Each drive wheel of a cleaning robot hangs on a trailing arm. Design one arm that fits left and right. Datum: pivot axis, y back, z up, x 0 in the arm's middle.

- Pivot: 10 mm pin in two flanged bushes, 12 mm outside, flanges 1 mm, in a bracket 30.8 mm wide inside, its inner bends 3 mm in radius.
- Wheel: 16 mm axle at y 75, z 13; tyre face at x 22.5.
- Torque plate: one M5 screw at y 42, z 5, on the side away from the wheel.
- Coil spring, bore 23.6, outside 28: presses down at y 127, z −32 with up to 110 N.
- Travel: 7.5° up, 13° down. The arm must stop against the bracket's web, underside at z 25, y ±28; screw heads hang 3.3 mm below it at y ±9.

Worst loads: 450 N upward at the tyre, 45 mm outboard, and 15 N m about the axle. Wet floors. 4,000 a year.

Four thousand arms a year with bosses, stops and a spring seat in one piece suit die casting, in A380. The bores are cast undersize and reamed, since bushes and axle need true, parallel holes. With 3 to 4% copper, bare A380 would pit on wet floors, so the arm is powder coated before its bushes go in, with its bores, threads and boss faces masked, and on both sides the upper flange's edge where the torque plate can lie: a coat there would take up the fits and the side play, or creep under the clamped plate and let its screw loosen.

The arm is 28 mm wide: with two 1 mm flanges it leaves 0.8 mm of play in the bracket. It is symmetrical about its middle, and the M5 hole is threaded 11 mm deep from both faces, so one casting fits either side.

Pockets from both faces leave a 4 mm web between flanges of about 4.5 mm, which keeps the metal even. Twist governs: 450 N × 45 mm = 20 N m gives roughly 50 MPa shear in this open section, while bending beside the stop stays near 10 MPa.

Two horns 24 mm either side of the pivot meet the web at the ends of travel and pass outside the screw heads. The web is flat for only 24.8 mm between its bends, though: with the arm at one end of its play, a square horn's edge would meet a bend about 0.35 mm early, which would cost 1° of travel. A 1 mm chamfer along the horns' side edges clears the bends by about 0.2 mm.

A raised block, 19 mm long and 12 mm thick, holds the spring within about 0.7 mm along the arm and 1 mm sideways. The middle of its 2.2 mm wire, 12.9 mm out, then stays on the 28 mm seat, which ends at 14 mm. A block only 4 mm thick, even 21 mm long, would let the spring slip 3.6 mm sideways, where its wire leaves the seat. The axle's 15 N m reaches the screw, 34 mm away, as 440 N.

The model, in CadQuery:

```python
"""Wheel arm, die cast and powder coated; its bores, threads, boss faces and the flange edge under the torque plate stay bare."""

import math
import cadquery as cq

SIDES = (1, -1)  # left, right
T = 3  # the bracket's sheet; its inner bend radius is the same
BASE_Z = 100
WHEEL_D = 170
AXLE_D = 16
AXLE_Z = WHEEL_D / 2
ARM_W = 28
ARM_PIVOT = (-75, 72)
ARM_SWING = (-13, 7.5)
TORQUE_SCREW = (42, 5)
SPRING_Y, SPRING_SEAT = 52, 40


def at_x(x):
    """Sketch plane across X; its coordinates are y, z."""
    return cq.Workplane("YZ", origin=(x, 0, 0))


def outline(x, corners):
    """A closed wire across X through corners (y, z) or (y, z, radius)."""
    spots, ends = [cq.Vector(c[0], c[1], 0) for c in corners], []
    for k, here in enumerate(spots):
        radius = corners[k][2] if len(corners[k]) > 2 else 0
        back, on = (spots[k - 1] - here).normalized(), (spots[(k + 1) % len(spots)] - here).normalized()
        half = back.getAngle(on) / 2
        if radius:
            middle = here + (back + on).normalized() * (radius / math.sin(half) - radius)
            ends.append([here + back * (radius / math.tan(half)), middle, here + on * (radius / math.tan(half))])
        else:
            ends.append([here])
    last = ends[-1][-1]
    path = at_x(x).moveTo(last.x, last.y)
    for here in ends:
        if (here[0] - last).Length > 1e-6:
            path = path.lineTo(here[0].x, here[0].y)
        if len(here) == 3:
            path = path.threePointArc((here[1].x, here[1].y), (here[2].x, here[2].y))
        last = here[-1]
    return path.close().val()


def oblong(u, v, width, height, radius=0):
    """Corners of a rectangle about (u, v)."""
    return [(u + a * width / 2, v + b * height / 2, radius) for a, b in ((-1, -1), (1, -1), (1, 1), (-1, 1))]


def blend(*sections):
    """A ruled loft through (x, corners) sections."""
    return cq.Workplane(obj=cq.Solid.makeLoft([outline(*s) for s in sections], True))


def drafted(x, corners, length, draft):
    """A prism from x along X by length; it narrows toward its far end."""
    near = outline(x, corners)
    far = near.offset2D(-abs(length) * math.tan(math.radians(draft)), "intersection")[0]
    return cq.Workplane(obj=cq.Solid.makeLoft([near, far.translate(cq.Vector(length, 0, 0))], True))


ARM_AXLE = (-ARM_PIVOT[0], AXLE_Z - ARM_PIVOT[1])
ARM_SEAT = (SPRING_Y - ARM_PIVOT[0], SPRING_SEAT - ARM_PIVOT[1])
ARM_HORN = 24  # two horns meet the bracket at the ends of the swing
FRONT_HORN, REAR_HORN = [(BASE_Z - T - ARM_PIVOT[1] - ARM_HORN * math.sin(math.radians(abs(end)))) / math.cos(math.radians(end)) for end in ARM_SWING]
ARM_BUSH_D, AXLE_BOSS, ARM_GATE, TORQUE_THREAD = 12, 28, 104, 11


def wheel_arm_casting():
    """The arm about its pivot."""
    (seat_y, seat_z), draft = ARM_SEAT, 1.5
    rim = [(-ARM_HORN, FRONT_HORN), (-19, FRONT_HORN), (-4, 5), (5, 5), (19, REAR_HORN), (ARM_HORN, REAR_HORN), (30, 14, 6), (86, 14), (106, seat_z + 14, 8), (110, seat_z, 2),
           (seat_y + 16, seat_z, 2), (seat_y + 16, seat_z - 5, 2), (122, seat_z - 6, 10), (ARM_GATE + 7, seat_z - 11, 6), (94, seat_z - 11, 14), (52, -13, 30), (0, -9.5), (-6, 0)]
    pocket = [(5, -5.5), (54, -8.8, 10), (96, seat_z - 6.5, 7), (114, seat_z - 6, 1.2), (104.5, seat_z + 1, 3), (102, seat_z + 13, 5), (84, 9.5), (28, 9.5, 3), (21.5, 17.5, 1.5), (5, -2)]

    half = drafted(0, rim, ARM_W / 2, draft)
    for y, top in ((-ARM_HORN, FRONT_HORN), (ARM_HORN, REAR_HORN)):  # 1 mm chamfers keep the horns clear of the bracket's bends
        half = half.cut(blend(*[(ARM_W / 2 + out, oblong(y, top + 0.6 - out, 20, 4)) for out in (-2, 1)]))
    half = half.union(blend((0, oblong(seat_y, seat_z + 2, 19.4, 8, 1)), (6, oblong(seat_y, seat_z + 2, 19, 7.6, 1))))  # centres the spring
    half = half.union(blend(*[(x, oblong(ARM_GATE, seat_z - 10, 10 - x / 5, 2.6)) for x in (0, 2.8)]))  # the gate's land
    half = half.cut(drafted(ARM_W / 2, pocket, -(ARM_W / 2 - 2), draft))
    for place, boss in (((0, 0), 21), (ARM_AXLE, AXLE_BOSS), (TORQUE_SCREW, 12)):
        half = half.union(at_x(0).center(*place).circle(boss / 2).extrude(ARM_W / 2, taper=draft))

    arm = half.union(half.mirror("YZ"))
    for place, d in (((0, 0), ARM_BUSH_D), (ARM_AXLE, AXLE_D), (TORQUE_SCREW, 4.2)):
        arm = arm.cut(at_x(0).center(*place).circle(d / 2).extrude(ARM_W, both=True))
    return arm


arm = wheel_arm_casting()
for s in SIDES:  # the same arm serves on the left and on the right
    arm = arm.cut(at_x(s * ARM_W / 2).center(*TORQUE_SCREW).circle(5 / 2).extrude(-s * TORQUE_THREAD))

result = arm
```
